Each guide roller of a stacker's fork carriage turns on a fixed pin, held in a 25 mm hole through a 15 mm steel plate. Distances count outward from the plate's outer face.

- The roller's inner ring has a 30 mm bore and is 13.5 wide. It starts at 2 mm and is pressed on.
- Radial load: 8.2 kN, acting 10.5 mm out.
- A bronze plug on the same axis takes up to 2 kN of side load from the mast rail. It has a 44 mm head, and a stem 15.85 across and 12 long whose end lies at 4.7 mm.
- The plug wears, and must be reset with a hex key from the plate's inner side, with the roller in place.
- The carriage works indoors, greased. We need 1,200 a year.

Everything is round about one axis, so it is turned from S355 bar, which also welds well.

The 24.8 mm root drops into the plate's hole and stops 3 mm short of the inner face, which leaves a groove for the weld. A 40 mm collar, 2 mm thick, sits on the outer face and sets the roller's place. The journal is 30.01 mm for the press fit, and ends 0.2 mm inside the ring's face so that it never stands proud.

The plug's stem slides in a 16 mm bore, 12.5 deep. From there an M10 thread runs out through the root, where a set screw pushes the plug and a key reaches it from behind. The thread is cut after welding, so heat can't spoil it.

At the plate's face the load bends the drilled root with 8.2 kN x 10.5 mm = 86 N m, about 59 MPa.

The part in CadQuery (millimetres):

```python
"""Carriage stud."""

import math
import cadquery as cq

CHEEK_T = 15
JOURNAL = 30.01
RAIL_WALL = 12
INNER_X = 228
ROLLER_W = 18
ROLLER_RING = 13.5
STUD_ROOT = 25
WEB_GAP = 3
THRUST_STEM = (16, 12)
CARRIAGE_CHEEK_X = 178


def tan(a):
    return math.tan(math.radians(a))


def turned(*profile):
    """Revolves (diameter, z) corners about z."""
    return (
        cq.Workplane("XZ")
        .polyline([(d / 2, z) for d, z in profile])
        .close()
        .revolve(360, (0, 0), (0, 1))
    )


CARRIAGE_STUD_L = INNER_X - RAIL_WALL - CARRIAGE_CHEEK_X - CHEEK_T - WEB_GAP - ROLLER_W
PIN_END = ROLLER_RING - 0.2
THRUST_BORE = 12.5  # depth from the pin's end


def roller_pin(blank, back, end):
    """Bores a pin for the thrust plug's stem, for its set screw, and for the key from behind."""
    bore, floor = THRUST_STEM[0], end - THRUST_BORE
    return blank.cut(
        turned(
            (0, end),
            (bore, end),
            (bore, floor),
            (10, floor - (bore - 10) / 2 * tan(31)),
            (10, back),
            (0, back),
        )
    )


def stud_blank(root_l, collar_l):
    """A roller's welded pin; z = 0 is the face that it stands on."""
    end = collar_l + PIN_END
    return turned(
        (0, -root_l),
        (STUD_ROOT - 1.2, -root_l),
        (STUD_ROOT - 0.2, 0.5 - root_l),
        (STUD_ROOT - 0.2, 0),
        (40, 0),
        (40, collar_l),
        (JOURNAL, collar_l),
        (JOURNAL, end - 0.6),
        (JOURNAL - 1.2, end),
        (0, end),
    )


root_l = CHEEK_T - 3
result = roller_pin(stud_blank(root_l, CARRIAGE_STUD_L), -root_l, CARRIAGE_STUD_L + PIN_END)
```
